In a radial riveting head, a planet gear rolls in a fixed ring and its peg leads the tool on a rosette that passes through the centre. Zero is the lower face of the planet's thrust washer, on the planet's own axis; up is positive.

- Ring gear: 50 teeth, module 1, 20°, from +1 to −11 mm. The planet's axis circles 4.5 mm from the ring's.
- Two needle bearings for a 15 mm shaft: +2 to +18 and +24 to +40 mm. Their pocket ends at +43 mm.
- Thrust washer: 15.2 x 28 mm.
- Spherical bearing in the tool holder: bore 8 mm, 8 mm wide, centre at −26 mm. The holder's top, 20 mm across, is at −21 mm and tilts by 3.6°.

The tool drags on the peg with about 700 N at 1,400 rpm, in grease, at up to 115 °C. Twenty a year.

The ring and the 4.5 mm offset fix the teeth: 50 − 2 x 4.5 = 41 at module 1. For the path to cross the centre, the peg must stand as far off the planet's axis as that axis stands off the ring's, so it too is 4.5 mm out.

One piece of 16MnCr5 carries shaft, teeth and peg. It is turned, hobbed, milled at the peg, case-hardened and ground, which gives the needles a hard track over a tough core. The 15 mm shaft runs up to +41 mm. A 26 mm collar, 1 mm high, meets the washer and keeps the teeth off it; the teeth are 10 mm wide. A grinding wheel can't reach into a sharp corner between shaft and collar, and what it leaves there would hold the washer off the collar, as its bore clears the shaft by only 0.1 mm a side. So the shaft has a groove beside the collar, 0.2 mm deep, up to +2 mm, where the first needle bearing begins. As the planet circles, the washer is thrown sideways against the groove's floor. The groove therefore dips 0.4 mm into the collar's face, as deep as its 0.4 mm rounding is high, and the washer still lies flat. In the groove, 700 N on the peg gives at most 700 x 28 / 306 = 64 MPa.

The peg starts 12 mm thick and steps to 7.97 mm at −19.5 mm, 1.5 mm above the holder, which rises at most 0.6 mm when tilted. A 1.5 mm fillet eases the step. Where it ends, 5 mm from the joint's centre, 700 N gives 700 x 5 / 49.7 = 70 MPa.

The part in CadQuery (millimetres):

```python
"""Pinion. The washer's lower face, which is zero in the brief, lies at z = -35 here; up is positive in both."""

from math import atan, cos, pi, radians, sin, sqrt
import cadquery as cq

F6 = 0.03
ROOT_R = 1.5
MODULE, RING_TEETH, PINION_TEETH, BACKLASH = 1, 50, 41, 0.1
ECCENTRIC = MODULE * (RING_TEETH - PINION_TEETH) / 2  # the peg stands as far off the pinion's axis: its rosette runs through the middle
GEAR_TOP = -34
GEAR_W = 12
PINION_SHAFT, PINION_TOP, WASHER_T = 15, 6, 1
GROOVE_L, GROOVE_DEPTH, GROOVE_R = 2, 0.2, 0.4  # the grinding wheel runs out in it; it dips into the collar by its radius, so that the washer never rides on the rounding
PEG_D = 8
PEG_END = -66
PEG_ROOT = 12
PEG_STEP = -54.5
LEAD_IN = 0.5

GEAR_END = GEAR_TOP - GEAR_W
PINION_FACE = GEAR_TOP - WASHER_T
PINION_BACK, PINION_COLLAR = PINION_FACE - 1, 26
GROOVE_D = PINION_SHAFT - 2 * GROOVE_DEPTH


def gear_outline(teeth, inner, outer, thickness):
    """Involute teeth of 20 degrees between two radii, one of them on +x; thickness is measured on the pitch circle."""
    pitch = MODULE * teeth / 2
    base = pitch * cos(radians(20))
    involute = lambda r: (t := sqrt(max((r / base) ** 2 - 1, 0))) - atan(t)
    flank = [(r, thickness / 2 / pitch + involute(pitch) - involute(r)) for r in (inner + (outer - inner) * k / 4 for k in range(5))]
    tooth = [(r, -a) for r, a in flank] + flank[::-1]
    return [(r * cos(a + k * 2 * pi / teeth), r * sin(a + k * 2 * pi / teeth)) for k in range(teeth) for r, a in tooth]


teeth = gear_outline(PINION_TEETH, MODULE * (PINION_TEETH / 2 - 1.25), MODULE * (PINION_TEETH / 2 + 1), MODULE * pi / 2 - BACKLASH)
gear = cq.Workplane("XY", origin=(0, 0, GEAR_END)).polyline(teeth).close().extrude(PINION_BACK - GEAR_END)

shaft = (
    cq.Workplane("XZ")
    .moveTo(0, PINION_TOP)
    .lineTo(PINION_SHAFT / 2 - 1, PINION_TOP)
    .lineTo(PINION_SHAFT / 2, PINION_TOP - 1)
    .lineTo(PINION_SHAFT / 2, PINION_FACE + GROOVE_L)
    .lineTo(GROOVE_D / 2, PINION_FACE + GROOVE_L - 2 * GROOVE_DEPTH)
    .lineTo(GROOVE_D / 2, PINION_FACE)
    .radiusArc((GROOVE_D / 2 + GROOVE_R, PINION_FACE - GROOVE_R), -GROOVE_R)
    .lineTo(GROOVE_D / 2 + 2 * GROOVE_R, PINION_FACE)
    .lineTo(PINION_COLLAR / 2, PINION_FACE)
    .lineTo(PINION_COLLAR / 2, PINION_BACK)
    .lineTo(0, PINION_BACK)
    .close()
    .revolve(360, (0, 0), (0, 1))
)

peg_r = (PEG_D - F6) / 2
peg = (
    cq.Workplane("XZ", origin=(-ECCENTRIC, 0, 0))
    .moveTo(0, GEAR_END)
    .lineTo(PEG_ROOT / 2, GEAR_END)
    .lineTo(PEG_ROOT / 2, PEG_STEP)
    .lineTo(peg_r + ROOT_R, PEG_STEP)
    .radiusArc((peg_r, PEG_STEP - ROOT_R), -ROOT_R)
    .lineTo(peg_r, PEG_END + LEAD_IN)
    .lineTo(peg_r - LEAD_IN, PEG_END)
    .lineTo(0, PEG_END)
    .close()
    .revolve(360, (0, 0), (0, 1))
)

result = gear.union(shaft).union(peg)
```
